- Turns the hollow input of a reducer in a robot's elbow. Datum: the input's end face, with plus toward the reducer.
- The input's outside is 83.96 mm and must centre the gear. Its end face has six M5 threads on a 69 mm circle.
- The mating pinion has 24 teeth, module 2, 20° pressure angle, at 110 mm centre distance. Its teeth run from -14 to +4 mm.
- A cable pipe of 50 mm passes through the middle.
- Room: a wall at -17 mm, the reducer's body at +9 mm, and a 92 mm radius away from the pinion.
- Peak torque about 110 N m, at up to 1,080 rpm, in grease.
- Tooth flanks can't be ground after hardening.
- 50 a year.

Centre distance and pinion leave 86 teeth, and a tip diameter of 176 mm. The blank is a plain disc 16 mm thick, from -13 to +3 mm, so the pinion's teeth overlap it by 1 mm at both sides.

At the peak the teeth carry 110 / 0.086 = 1,280 N. Over 16 mm of width that bends them with about 90 MPa, which case-hardened 16MnCr5 bears easily.

The disc is turned, drilled, hobbed, hardened, and ground in the recess that centres it. Since the flanks stay as hardened, I thin each tooth by 0.2 mm, so that growth in the quench can't jam the mesh.

An 84 mm recess, 3 mm deep, centres the gear on the input. Behind it a 54 mm bore clears the pipe by 2 mm all round. Six M5 screws share the torque at about 530 N each. Their heads lie in counterbores 6 mm deep, so nothing stands out toward the wall.

The part in CadQuery (millimetres):

```python
"""J3 centre gear. z = 0 is its face toward the wall, at -13 from the input's end face; z points toward the reducer."""

import math
import cadquery as cq

LEAD = 0.5  # lead-in chamfer
CLEAR = {3: 3.4, 4: 4.5, 5: 5.5, 6: 6.6, 8: 9, 10: 11, 12: 13.5, 16: 17.5, 20: 22}
HEAD = {3: 5.5, 4: 7, 5: 8.5, 6: 10, 8: 13, 10: 16, 12: 18, 16: 24, 20: 30}


def polar(radius, angle):
    return radius * math.cos(math.radians(angle)), radius * math.sin(math.radians(angle))


def backlash(module, teeth):
    """What comes off each tooth: its share of the least backlash of ISO/TR 10064-2 and of the fits, and room for the gear to grow and go oval in the quench.
    The flanks stay as cut and hardened, for want of a gear grinder"""
    return round(0.05 + 0.00085 * module * teeth, 2)


def flank(module, teeth, thinned, top, count=6):
    """One side of a 20 degree involute tooth gap, from root to top: (radius, angle from the gap's middle)."""
    pitch = module * teeth / 2
    base, root = pitch * math.cos(math.radians(20)), pitch - 1.25 * module
    involute = lambda r: math.tan(math.acos(base / r)) - math.acos(base / r)
    radii = [root + (top - root) * (k / (count - 1)) ** 1.5 for k in range(count)]
    return [(r, math.degrees((math.pi * module / 4 + thinned / 2) / pitch - involute(pitch) + involute(r))) for r in radii]


def tooth_outline(module, teeth, thinned, addendum=1.15):
    """The outline of the teeth, with a tooth on +x."""
    side = flank(module, teeth, thinned, module * (teeth / 2 + addendum))
    outline = cq.Workplane("XY")
    for k in range(teeth):
        middle = (k + 0.5) * 360 / teeth
        down = [polar(r, middle - a) for r, a in reversed(side)]
        up = [polar(r, middle + a) for r, a in side]
        outline = outline.lineTo(*down[0]) if k else outline.moveTo(*down[0])
        outline = outline.spline(down[1:], includeCurrent=True).lineTo(*up[0]).spline(up[1:], includeCurrent=True)
    return outline.close()


def tip(module, teeth):
    return module * (teeth + 2)


J3_MODULE, J3_TEETH = 2, 86
WIDE = 16
BORE, BORE_END = 54, 13
PILOT = 84
SCREW, SCREW_CIRCLE, SCREW_COUNT = 5, 69, 6

outside, bore, pilot = tip(J3_MODULE, J3_TEETH) / 2, BORE / 2, PILOT / 2

# The turned blank, with a lead-in on every outer corner
blank = (
    cq.Workplane("XZ")
    .polyline([
        (outside - LEAD, 0),
        (outside, LEAD),
        (outside, WIDE - LEAD),
        (outside - LEAD, WIDE),
        (pilot + LEAD, WIDE),
        (pilot, WIDE - LEAD),
        (pilot, BORE_END),
        (bore + LEAD, BORE_END),
        (bore, BORE_END - LEAD),
        (bore, LEAD),
        (bore + LEAD, 0),
    ])
    .close()
    .revolve(360, (0, 0), (0, 1))
)

# The screw heads lie in counterbores
screws = cq.Workplane("XY").polarArray(SCREW_CIRCLE / 2, 180 / SCREW_COUNT, 360, SCREW_COUNT)
heads = screws.circle((HEAD[SCREW] + 1) / 2).extrude(SCREW + 1)
shanks = (
    cq.Workplane("XY")
    .polarArray(SCREW_CIRCLE / 2, 180 / SCREW_COUNT, 360, SCREW_COUNT)
    .circle(CLEAR[SCREW] / 2)
    .extrude(WIDE)
)

teeth = tooth_outline(J3_MODULE, J3_TEETH, backlash(J3_MODULE, J3_TEETH)).extrude(WIDE)

result = blank.cut(heads).cut(shanks).intersect(teeth)
```
